This part closes a 72 g pocket quadcopter from below, houses its cell and stops its four folding arms. Datum: floor under the body's centre, z up, nose toward −y, mm.

- Roof shell: meets it at z = 9.8 on an outline 65 × 133. Its posts, bored 1.36 from below, end at (±28.5, ±47.6, 4.4), diameter 3.6, and (±12.3, ±60.3, 9.2), diameter 3.5.
- Arms: turn on the first four posts; barrels 9.2 across, underside z = 4.0, with a hollow 7.4 across round the post up to z = 5.1. From 10 mm out the arms hang down to z = 2.2. Open, they point 24° ahead of or behind sideways, flanks 4.6 from their centrelines; they fold inward 129° in front, 116° behind.
- Knock: 415 N mm about a hinge, against the open stop.
- Camera pins: diameter 1.6, along x at y = −64.6, z = 9.8, a rubber friction ring on each. Their block is 14.2 × 9.4 and 7.5 deep, its face at y = −67.1; level, it rests on this part, and from there it tilts 20° down.
- Cell: 52 × 17 × 7, underside z = 1.7, 1.4 to swell; removable from below.
- Battery door: 1 thick, in an opening 18.3 wide from y = −25.2 to 45.4; hooks over the floor in front and snaps over it behind. Two rails on it, 0.7 high, carry the cell.
- Lamps: four, lenses 12 × 3.5 centred at (±23.1, ±62.8, 9.8) and turned 24.5° outward, each with a 3 mm LED behind it.
- Flight board: underside z = 15.3; its switch at (0, 29.4) is pressed from above and needs backing.
- Video board behind the nose sheds 0.7 W.
- Dry use; lands on its belly.
- 200,000 a year.

The hinge knock decides the corners. The end of the nose or tail wall can meet an open arm's flank only 5 to 6 mm from the hinge, so 415 N mm becomes about 75 N. A 1 mm wall end is thin for that. I thicken its foot to about 2 mm, up to z = 7, and run a sill from it to the hinge's pad.

The shell is moulded in ABS with 1 mm walls. Each pad stops at z = 3.9, just under the barrel. A 5.5 mm spigot rises from it to z = 5.0, with a socket 0.6 deep that centres the roof's post. Screws come from below, with 0.9 to 1 mm of plastic under their heads.

The bay's ceiling is at 1.7 + 7 + 1.4 = 10.1, and its 0.9 mm roof rises above the seam. The camera's bearings are half bores open at the seam, so the mould opens in a straight pull. Six slots under the nose let air in to the video board.

The part in build123d (millimetres):

```python
"""Bottom shell."""

import math
from functools import cache
from build123d import *

WALL, RIB_T = 1.0, 0.9
DRAFT, INNER_DRAFT = 1.0, 0.6
SEAM = 9.8  # where the shells meet
NOSE_Y, NOSE_R, NOSE_TURN, CHEEK_R = 66.6, 90, 9, 35  # nose and tail: a flat arc that runs into two cheeks
CORNER_X, WAIST_X = 32.5, 31.9
KEEL_X, RECESS_Y, RECESS_R, RECESS_KINK = 10.3, 43, 9, 24.5  # the recesses that take the folded arms
TRAY_EDGE = [(13.5, 25), (24, 40), (40, 45.4)]  # outline of the floor plate beside the keel
TRAY_RIM, TROUGH_END = 1.9, 22.5
BUTTRESS_Y, BUTTRESS_L = 22, 6  # between keel and rim
BELLY_X, BELLY_Y, BELLY_RISE = (14.5, 24), (46, 62), 2  # flat under the keel, rising to the corners
BUTTON_Y = 26.4
SHELL_SCREWS = [(x, y) for x in (-12.3, 12.3) for y in (-60.3, 60.3)]
BOSS_D, SOCKET_DEEP, SLIP = 3.5, 0.6, 0.1  # each post enters a socket of the other shell
SHELL_SCREW = (1.7, 6)
INLETS, INLET_PITCH, INLET, INLET_Y = 6, 3, (1.5, 9), -52
HINGE_X, HINGE_Y, SPLAY = 28.5, 47.6, 24
FRONT_FOLD, REAR_FOLD = 129, 116  # the front arm folds first and deeper
BARREL_R, BARREL_Z = 4.6, (4.0, 13.1)
END_PLAY = 0.1
POST_D, SPIGOT_D, SPIGOT_TOP, HINGE_SEAT = 3.6, 5.5, 5.0, 3.5  # the barrel runs on the post for all its height over the spigot
STOP_X, STOP_TOP = 30.4, 7  # a block thickens the foot of each open stop: its inner face, which leaves the folded arm's leads their way, and its top
CAMERA_W = 14.2
CAMERA_H = 9.4
CAMERA_SIDE_H = 8.5
CAMERA_DEEP = 7.5
CAMERA_FACE, CAMERA_GAP, FRAME_W, FRAME_PROUD = -67.1, 0.45, 0.85, 0.6
TILT_BACK = 2.5
TRUNNION_D = 1.6
TRUNNION_END = 9
TILT_Y = CAMERA_FACE + TILT_BACK
LAMP_TURN = 24.5
LAMP_L = 12
LAMP_H = (2.7, 3.5)
LAMP_BACK = 2.15
LED_D, LED_BACK = 3, 7.5
CELL, CELL_Y, CELL_END = (17, 50, 7), 3.5, (2, 4.5)  # the protection board is taped to its rear end: length, height
BAY_W, BAY_L, BAY_CHAMFER, BAY_ROOF = 18.2, 53, 1.4, 0.9
CELL_PLAY = 1.4
DOOR_Y = (-25.2, 45.4)
DOOR_T = 1.0
RAIL_X = 7
RAIL_H = 0.7
FLIGHT_Z = 15.3
SWITCH_Y = BUTTON_Y + 3
SWITCH_W = 6
ARMS = [("front left", 1, -1, FRONT_FOLD, "A"), ("front right", -1, -1, FRONT_FOLD, "B"),
        ("rear left", 1, 1, REAR_FOLD, "B"), ("rear right", -1, 1, REAR_FOLD, "A")]
ON_BASE = (Align.CENTER, Align.CENTER, Align.MIN)
FAR = 45


def sin(angle):
    return math.sin(math.radians(angle))


def cos(angle):
    return math.cos(math.radians(angle))


def tan(angle):
    return math.tan(math.radians(angle))


def polar(r, angle):
    return Vector(r * cos(angle), r * sin(angle))


def drafted(outline, wide, narrow, angle=INNER_DRAFT):
    """The outline, true to size at height wide, drawn in toward height narrow."""
    way = Vector(0, 0, math.copysign(1, narrow - wide))
    with BuildPart() as prism:
        extrude(Pos(0, 0, wide) * outline, amount=abs(narrow - wide), dir=way)
    walls = lambda solid: [face for face in solid.faces() if abs(face.normal_at().Z) < 0.5]
    return Part([solid.draft(walls(solid), Plane((0, 0, wide), z_dir=way), angle) for solid in prism.solids()])


def peg(at, d, root, tip):
    """A drafted round boss or core pin, of diameter d at its tip."""
    radii = (d / 2 + abs(tip - root) * tan(INNER_DRAFT), d / 2)[::1 if tip > root else -1]
    with BuildPart() as cone:
        with Locations((*at, min(root, tip))):
            Cone(*radii, abs(tip - root), align=ON_BASE)
    return cone.part


def rib(at, size, root, tip, turn=0):
    """A drafted rib or pocket, of that size at its tip."""
    grow = 2 * abs(tip - root) * tan(INNER_DRAFT)
    with BuildSketch() as foot:
        with Locations(at):
            Rectangle(size[0] + grow, size[1] + grow, rotation=turn)
    return drafted(foot.sketch, root, tip)


def head_d(screw):
    return round(1.9 * screw[0], 1)


def screw_seat(at, screw, outside, seat, through):
    """Counterbore from below and clearance hole."""
    with BuildPart() as hole:
        add(peg(at, head_d(screw) + 0.3, outside, seat))
        with Locations((*at, seat)):
            Cylinder(screw[0] / 2 + 0.1, through - seat, align=ON_BASE)
    return hole.part


CHEEK = Vector((NOSE_R - CHEEK_R) * sin(NOSE_TURN), NOSE_Y - NOSE_R + (NOSE_R - CHEEK_R) * cos(NOSE_TURN))


def end_wall(x):
    """Point and outward direction of the tail's outline at x; the nose mirrors it."""
    centre, r = (Vector(0, NOSE_Y - NOSE_R), NOSE_R) if abs(x) <= NOSE_R * sin(NOSE_TURN) else (Vector(math.copysign(CHEEK.X, x), CHEEK.Y), CHEEK_R)
    out = Vector(x - centre.X, math.sqrt(r * r - (x - centre.X) ** 2)) / r
    return centre + out * r, out


CORNER_Y = end_wall(CORNER_X)[0].Y


@cache
def plan(inset=0):
    """Outline of the body at the seam."""
    knee = NOSE_R * sin(NOSE_TURN)
    with BuildSketch() as outline:
        with BuildLine():
            ThreePointArc(*[end_wall(x)[0] for x in (-knee, 0, knee)])
            for side in (1, -1):
                ThreePointArc(*[end_wall(side * x)[0] for x in (knee, (knee + CORNER_X) / 2, CORNER_X)])
            mirror(about=Plane.XZ)
            for side in (1, -1):
                ThreePointArc((side * CORNER_X, CORNER_Y), (side * WAIST_X, 0), (side * CORNER_X, -CORNER_Y))
        make_face()
        if inset:
            offset(amount=-inset, kind=Kind.INTERSECTION)
    return outline.sketch


@cache
def recess_plan(grow=0):
    """The two side recesses, between the keel and the hinges."""
    half = [(KEEL_X, RECESS_Y), (RECESS_KINK, RECESS_Y), (HINGE_X, HINGE_Y), (FAR, HINGE_Y)]
    with BuildSketch() as recess:
        Polygon(*[(x, -y) for x, y in half], *half[::-1], align=None)
        fillet(recess.vertices().group_by(Axis.X)[0], RECESS_R)
        if grow:
            offset(amount=grow, kind=Kind.INTERSECTION)
        mirror(about=Plane.YZ)
    return recess.sketch


@cache
def tray_cutout(grow=0):
    """What the floor plate leaves open under the folded arms."""
    (x, y), knee, end = TRAY_EDGE
    with BuildSketch() as cutout:
        with BuildLine():
            TangentArc((x, y), knee, tangent=(0, 1))
            Line(knee, end)
            mirror(about=Plane.XZ)
            Line((x, -y), (x, y))
            Line(end, (end[0], -end[1]))
        make_face()
        if grow:
            offset(amount=grow, kind=Kind.INTERSECTION)
        mirror(about=Plane.YZ)
    return cutout.sketch


@cache
def room_plans():
    """Inside of the hull, and what the roof covers beside it."""
    with BuildSketch() as hull:
        add(plan(WALL))
        add(recess_plan(WALL), mode=Mode.SUBTRACT)
    with BuildSketch() as eaves:
        add(plan(WALL))
        add(recess_plan(), mode=Mode.INTERSECT)
    return hull.sketch, eaves.sketch


@cache
def belly(lift=0):
    """All that lies over the underside."""
    with BuildPart() as solid:
        for plane, (flat, risen), mode in ((Plane.XZ, BELLY_X, Mode.ADD), (Plane.YZ, BELLY_Y, Mode.INTERSECT)):
            half = [(flat, lift), (risen, lift + BELLY_RISE), (2 * FAR, lift + BELLY_RISE), (2 * FAR, SEAM + 1)]
            with BuildSketch(plane):
                Polygon(*half, *[(-u, z) for u, z in half[::-1]], align=None)
            extrude(amount=2 * FAR + 1, both=True, mode=mode)
    return solid.part


@cache
def bottom_skin(inset=0):
    with BuildPart() as solid:
        add(drafted(plan(inset), SEAM, -1, DRAFT))
        add(belly(inset), mode=Mode.INTERSECT)
        add(drafted(tray_cutout(inset), -1, SEAM + 1), mode=Mode.SUBTRACT)
    return solid.part


def arm_place(side, end):
    return Pos(side * HINGE_X, end * HINGE_Y) * Rot(0, 0, arm_heading(side, end))


def arm_heading(side, end):
    return math.degrees(math.atan2(end * sin(SPLAY), side * cos(SPLAY)))


def lamp_place(side, end):
    """Origin on the cheek's outer face, y pointing inward, x toward the corner."""
    out = Vector(side * sin(LAMP_TURN), end * cos(LAMP_TURN))
    origin = Vector(side * CHEEK.X, end * CHEEK.Y, SEAM) + out * CHEEK_R
    return Location(Plane(origin, x_dir=(side * cos(LAMP_TURN), -end * sin(LAMP_TURN), 0), z_dir=(0, 0, -side * end)))


CORNERS = [(side, end) for _, side, end, _, _ in ARMS]
CAMERA_PLACE = Pos(0, TILT_Y, SEAM)


@cache
def arm_ways(narrow):
    """Room for the four arms to swing in; its two flanks are their stops."""
    with BuildPart() as ways:
        for _, side, end, fold, _ in ARMS:
            r, way = BARREL_R + 0.02 + abs(SEAM - narrow) * tan(INNER_DRAFT), -side * end
            shut = way * fold
            with BuildSketch() as sweep:
                Polygon(polar(r, -way * 90), polar(r, -way * 90) + polar(20, 0), polar(28, shut / 2),
                        polar(r, shut + way * 90) + polar(12, shut), polar(r, shut + way * 90), (0, 0), align=None)
                Circle(r + 2 * SLIP)
            add(drafted(arm_place(side, end) * sweep.sketch, SEAM, narrow))
    return ways.part


@cache
def camera_outline(grow=0):
    """Face of the camera block: arched above and below, widest at the seam."""
    w, h, side_h = CAMERA_W / 2 + grow, CAMERA_H / 2 + grow, CAMERA_SIDE_H / 2 + grow
    with BuildSketch() as outline:
        with BuildLine():
            ThreePointArc((w - 0.1, side_h), (0, h), (0.1 - w, side_h))
            Line((w, 0), (w - 0.1, side_h))
            Line((-w, 0), (0.1 - w, side_h))
            mirror(about=Plane.XZ)
        make_face()
        fillet([v for v in outline.vertices() if abs(v.Y) > 1], max(0.7 + grow, 0.3))
    return outline.sketch


@cache
def lamp_outline(grow=0):
    half = [(LAMP_L / 2 + grow, 0), (LAMP_L / 2 + grow - 0.1, LAMP_H[1] / 2 + grow), (0.1 - LAMP_L / 2 - grow, LAMP_H[0] / 2 + grow), (-LAMP_L / 2 - grow, 0)]
    with BuildSketch() as outline:
        Polygon(*half, *[(x, -z) for x, z in half[2:0:-1]], align=None)
        fillet([v for v in outline.vertices() if abs(v.Y) > 1], 0.9 + grow)
    return outline.sketch


@cache
def windows(reach=2):
    """Openings for the camera block and the four lamp lenses."""
    with BuildPart() as cutters:
        extrude(Plane((0, CAMERA_FACE - reach, SEAM), (1, 0, 0), (0, -1, 0)) * camera_outline(CAMERA_GAP), amount=reach + 4, dir=(0, 1, 0))
        for corner in CORNERS:
            add(lamp_place(*corner) * lamp_window(reach))
    return cutters.part


@cache
def lamp_window(reach):
    with BuildPart() as window:
        extrude(Plane.XZ.offset(reach) * lamp_outline(SLIP), amount=reach + 2, dir=(0, 1, 0))
    return window.part


def camera_frame(root):
    """Half of the raised frame round the camera block."""
    with BuildPart() as frame:
        extrude(Plane((0, -NOSE_Y - 2, SEAM), (1, 0, 0), (0, -1, 0)) * camera_outline(CAMERA_GAP + FRAME_W), amount=2.8, dir=(0, 1, 0))
        add(drafted(plan(-FRAME_PROUD), SEAM, root, DRAFT), mode=Mode.INTERSECT)
    return frame.part


def cradles(root):
    """Bearings for the camera's pins, and ribs that hold the lamps and back their lenses."""
    way = math.copysign(1, root - SEAM)
    inner = CAMERA_W / 2 + CAMERA_GAP
    with BuildPart() as ribs:
        for side in (1, -1):
            add(rib((side * (inner + 1.1), TILT_Y + 0.2), (2.2, 2.8), root, SEAM))
        for side, end in CORNERS:
            place, turn = lamp_place(side, end), -side * end * LAMP_TURN
            at = [(place * Pos(0, y, 0)).position for y in (LAMP_BACK + SLIP + 2, LED_BACK - 1.6)]
            add(rib((at[0].X, at[0].Y), (WALL, 4), root, SEAM + way * (LED_D / 2 + SLIP), turn))
            add(rib((at[1].X, at[1].Y), (LED_D + 2, 1), root, SEAM, turn))
            with Locations(place * Pos(0, LED_BACK - 1.6, 0)):
                Cylinder(LED_D / 2 + 0.03, 1.6, rotation=(90, 0, 0), mode=Mode.SUBTRACT)
    return ribs.part


@cache
def tilt_bore():
    with BuildPart() as bore:
        with Locations(CAMERA_PLACE):
            Cylinder(TRUNNION_D / 2 + 0.08, 2 * (TRUNNION_END + 2 * SLIP), rotation=(0, 90, 0))
    return bore.part


@cache
def ring_lead_ins():
    """Chamfers on the cradles, down which the friction rings slide."""
    inner = CAMERA_W / 2 + CAMERA_GAP
    with BuildPart() as chamfers:
        with BuildSketch(Plane((0, TILT_Y - 1.5, SEAM), (1, 0, 0), (0, -1, 0))):
            Polygon((inner - 0.1, -0.65), (inner + 0.2, 0), (inner - 0.1, 0.65), align=None)
            mirror(about=Plane.YZ)
        extrude(amount=3.4, dir=(0, 1, 0))
    return chamfers.part


CAMERA_HEEL = CAMERA_DEEP - TILT_BACK
CAMERA_HEEL_H = CAMERA_H / 2 - CAMERA_HEEL * tan(INNER_DRAFT)
HINGES = [(side * HINGE_X, end * HINGE_Y) for side, end in CORNERS]
SHELL_SEAT = SEAM - SOCKET_DEEP - WALL
BAY_Y = CELL_Y + CELL_END[0] / 2
BAY_END = BAY_Y + BAY_L / 2
CELL_Z = DOOR_T + RAIL_H
BAY_TOP = CELL_Z + CELL[2] + CELL_PLAY


@cache
def recess_space():
    """The recesses, down to the rim of the floor plate."""
    with BuildPart() as space:
        add(drafted(recess_plan(), SEAM, 0))
        add(belly(TRAY_RIM), mode=Mode.INTERSECT)
    return space.part


@cache
def floor_rooms():
    """Inside of the hull, and the troughs between keel and rim."""
    hull, eaves = room_plans()
    with BuildSketch() as troughs:
        add(eaves)
        add(tray_cutout(WALL), mode=Mode.SUBTRACT)
        Rectangle(2 * TROUGH_END, 4 * FAR, mode=Mode.INTERSECT)
    with BuildPart() as rooms:
        add(drafted(hull, SEAM, 0))
        add(drafted(troughs.sketch, SEAM, 0))
        add(belly(WALL), mode=Mode.INTERSECT)
    return rooms.part


@cache
def underside_hollows():
    """Battery bay with notches for the door's rails and the cell's leads, door opening, air inlets and screw seats."""
    with BuildPart() as hollows:
        add(rib((0, BAY_Y), (BAY_W - 0.2, BAY_L), 0, BAY_TOP))
        chamfer(hollows.edges().filter_by(Axis.Y).group_by(Axis.Z)[-1], BAY_CHAMFER)
        for side in (1, -1):
            add(rib((side * (RAIL_X + 0.2), BAY_END), (3.4, 2 * WALL + 0.4), 0, CELL_Z + CELL_END[1] + 0.6))
        for k in range(INLETS):
            add(rib(((k - (INLETS - 1) / 2) * INLET_PITCH, INLET_Y), INLET, 0, WALL + BELLY_RISE))
        with Locations((0, sum(DOOR_Y) / 2, 0)):
            Box(BAY_W + 0.1, DOOR_Y[1] - DOOR_Y[0], DOOR_T + 0.05, align=ON_BASE)
        for at in HINGES:
            add(screw_seat(at, SHELL_SCREW, 0, HINGE_SEAT, SPIGOT_TOP - SOCKET_DEEP))
        for at in SHELL_SCREWS:
            add(screw_seat(at, SHELL_SCREW, 0, SHELL_SEAT, SEAM - SOCKET_DEEP))
    return hollows.part


@cache
def stop_blocks():
    """Back the wall's end that stops each open arm; a sill under the arm ties each to its hinge's pad."""
    with BuildPart() as blocks:
        for inner, top in ((STOP_X, STOP_TOP), (HINGE_X, BARREL_Z[0] - 2 * END_PLAY)):
            with BuildSketch() as corners:
                add(plan(WALL / 2))
                Rectangle(2 * inner, 4 * FAR, mode=Mode.SUBTRACT)
                Rectangle(2 * FAR, 2 * HINGE_Y, mode=Mode.SUBTRACT)
            add(drafted(corners.sketch, BELLY_RISE + WALL / 2, top))
    return blocks.part


@cache
def floor_fittings():
    """What stands on the floor plate."""
    with BuildPart() as fittings:
        add(rib((0, BAY_Y), (2 * KEEL_X - WALL, BAY_L + 2 * WALL), 0, SEAM))
        for x, y in HINGES:
            add(peg((x - math.copysign(0.8, x), y), 2 * BARREL_R - 1, 0, BARREL_Z[0] - END_PLAY))
            add(peg((x, y), SPIGOT_D, BARREL_Z[0] - 1, SPIGOT_TOP))
        for at in SHELL_SCREWS:
            add(peg(at, BOSS_D + SLIP + 2 * RIB_T, 0, SEAM))
        add(rib((0, TILT_Y + CAMERA_HEEL - 0.5), (3, 1), 0, SEAM - CAMERA_HEEL_H - 0.03))
        add(cradles(0))
        add(belly(WALL / 2), mode=Mode.INTERSECT)
        add(rib((0, BAY_Y), (2 * (KEEL_X - WALL - SLIP), BAY_L + 2 * WALL - 0.04), SEAM, BAY_TOP + BAY_ROOF))  # the bay's roof locates the top shell's keel
        add(rib((0, SWITCH_Y), (SWITCH_W + 2, RIB_T), BAY_TOP + 0.3, FLIGHT_Z - 0.05))  # backs the board under the switch
    return fittings.part


@cache
def make_bottom_shell():
    with BuildPart() as shell:
        add(bottom_skin())
        add(camera_frame(0))
        add(recess_space(), mode=Mode.SUBTRACT)
        add(floor_rooms(), mode=Mode.SUBTRACT)
        for side in (1, -1):
            add(rib((side * (KEEL_X + TRAY_EDGE[0][0] - 0.6) / 2, BUTTRESS_Y), (TRAY_EDGE[0][0] - KEEL_X, BUTTRESS_L), WALL / 2, SEAM))
            add(rib((side * (KEEL_X + TRAY_EDGE[0][0] - 1.2) / 2, BUTTRESS_Y), (TRAY_EDGE[0][0] - KEEL_X - 1.5, BUTTRESS_L - 2.1), SEAM, WALL), mode=Mode.SUBTRACT)
        add(stop_blocks())
        add(arm_ways(BARREL_Z[0] - 2 * END_PLAY), mode=Mode.SUBTRACT)
        add(windows(), mode=Mode.SUBTRACT)
        add(floor_fittings())
        add(tilt_bore(), mode=Mode.SUBTRACT)
        add(ring_lead_ins(), mode=Mode.SUBTRACT)
        for places, d, top in ((HINGES, POST_D, SPIGOT_TOP), (SHELL_SCREWS, BOSS_D, SEAM)):
            with Locations(*[(*at, top - SOCKET_DEEP) for at in places]):
                Cone((d + SLIP) / 2, (d + SLIP) / 2 + 0.15, SOCKET_DEEP, align=ON_BASE, mode=Mode.SUBTRACT)
        add(underside_hollows(), mode=Mode.SUBTRACT)
    return shell.part


result = make_bottom_shell()
```
